Inside the control tower four electronic cases, about 4 kg in all, need a shelf that comes out complete through the door. The tower leans 15°, so the shelf slopes down towards the door.

Datum: the inside of the tower's rear wall, as seen from the door, on its centreline, at the shelf's underside; y runs to the right.

- The tower is 671 mm wide inside, with 4 mm radii in the rear corners.
- M6 screws come through the rear wall at y −305, 65 and 305, 20 mm up.
- The door lies 227 mm from the wall, with M6 screws at y ±318, 28 mm up.
- The cases have two M4 screws each, in line from wall to door, centred 112 mm from the wall: 170 mm apart at y −240, 150 at −85, 170 at 60, 180 at 205.
- Cables rise through a 32 mm grommet, 147 mm from the wall at y 295.

Condensation must run off. 20 a year.

The shelf is a tray of 3 mm S235, laser-cut, folded twice and powder coated. The rear rim is 30 mm high and takes the wall screws. The front rim is 45 mm high, meets the door and takes its two lower screws. Both rims also stiffen the floor between them.

Sheet of 3 mm is too thin for good M6 threads and nobody can reach a loose nut behind the cases. So all screws go into clinch nuts, pressed into 8.7 mm holes for M6 and 5.4 mm for M4.

At 661 mm the tray is 5 mm clear of the tower on each side. That keeps it off the 4 mm corner radii, and it slides in with the cases already mounted. Water runs to the door side, where two 8 mm holes let it out. Their centres lie 11 mm from the door, so that the holes touch the bend. At 22 mm they would end 15 mm short of the front rim, and water would have to stand 3 mm deep in the fold to reach them; until then it could only creep out at the tray's open ends. If folding pulls the holes slightly oval, they drain as well.

The part in FreeCAD (millimetres):

```python
"""Tower shelf. x runs to the door, y to the right as seen from there, z up the tower.
The origin lies on the outside of the tower's rear wall, 3.04 mm behind the brief's datum."""

import FreeCAD as App
import Part
from FreeCAD import Vector
import math

X = Vector(1, 0, 0)
Z = Vector(0, 0, 1)
SIDES = (-1, 1)  # left, right as seen from the door
T3 = 3.04
T5 = 4.76
SHIM = 1.52
BEND = {T3: 4}  # inside radius on the brake
CLINCH = {4: (5.4, 7.9, 2), 6: (8.7, 11, 4)}  # self-clinching nuts: hole, body, height
BAY_HALF = 345
BAY_IN = BAY_HALF - T5
TOWER_DEEP = 230
TOWER_SHELF = 400
TOWER_OUT = BAY_IN - SHIM
TOWER_IN = TOWER_OUT - T3
DOOR_SCREWS = [(s * 318, h) for h in (428, 718) for s in SIDES]
SHELF_SCREWS = [(y, TOWER_SHELF + 20) for y in (-305, 65, 305)]
SHELF_GLAND = (150, 295)
GLAND_HOLE = 32
CASES = {"Navigation computer": (150, 160, 62), "Satellite receiver": (130, 100, 45), "Valve controller": (150, 140, 45),
         "Board case": (160, 124, 45)}  # long between the ears, wide, high
CASE_EAR = 10
RACK_D, RACK_Y = 115, {"Navigation computer": -240, "Satellite receiver": -85, "Valve controller": 60, "Board case": 205}


def bend(x, y, radius, side):
    """A quarter arc from the flange on the given side down to the floor."""
    middle = Vector(x, y, BEND[T3] + T3)
    k = radius * math.sqrt(0.5)
    return Part.Arc(middle + Vector(side * radius, 0, 0), middle + Vector(side * k, 0, -k), middle - Z * radius).toShape()


def folded(rear, front, half):
    """The bent sheet, with flanges up to the heights rear and front."""
    inside = BEND[T3]
    outside = inside + T3
    x1, x2 = T3 + outside, TOWER_DEEP - outside  # middles of the bends

    def line(a, b):
        return Part.makeLine(Vector(a[0], -half, a[1]), Vector(b[0], -half, b[1]))

    section = Part.Wire([
        line((T3, rear), (T3, outside)),
        bend(x1, -half, outside, -1),
        line((x1, 0), (x2, 0)),
        bend(x2, -half, outside, 1),
        line((TOWER_DEEP, outside), (TOWER_DEEP, front)),
        line((TOWER_DEEP, front), (TOWER_DEEP - T3, front)),
        line((TOWER_DEEP - T3, front), (TOWER_DEEP - T3, outside)),
        bend(x2, -half, inside, 1),
        line((x2, T3), (x1, T3)),
        bend(x1, -half, inside, -1),
        line((2 * T3, outside), (2 * T3, rear)),
        line((2 * T3, rear), (T3, rear)),
    ])
    return Part.Face(section).extrude(Vector(0, 2 * half, 0))


def holes(points, d, axis=Z, reach=10):
    return [Part.makeCylinder(d / 2, 2 * reach, Vector(*p) - axis * reach, axis) for p in points]


def ears(case, middle=(0, 0)):
    return [(middle[0] + s * (CASES[case][0] / 2 + CASE_EAR), middle[1]) for s in SIDES]


RACK_SCREWS = [p for case, y in RACK_Y.items() for p in ears(case, (RACK_D, y))]

shelf = folded(30, 45, TOWER_IN - BEND[T3] - 1)
cutters = holes(RACK_SCREWS, CLINCH[4][0])
cutters += holes([(0, y, h - TOWER_SHELF) for y, h in SHELF_SCREWS], CLINCH[6][0], X)
cutters += holes([SHELF_GLAND], GLAND_HOLE)
cutters += holes([(TOWER_DEEP - 11, s * 160) for s in SIDES], 8)  # drains, which touch the bend
cutters += holes([(TOWER_DEEP, y, h - TOWER_SHELF) for y, h in DOOR_SCREWS[:2]], CLINCH[6][0], X, 5)

result = shelf.cut(cutters)
Part.show(result)
```
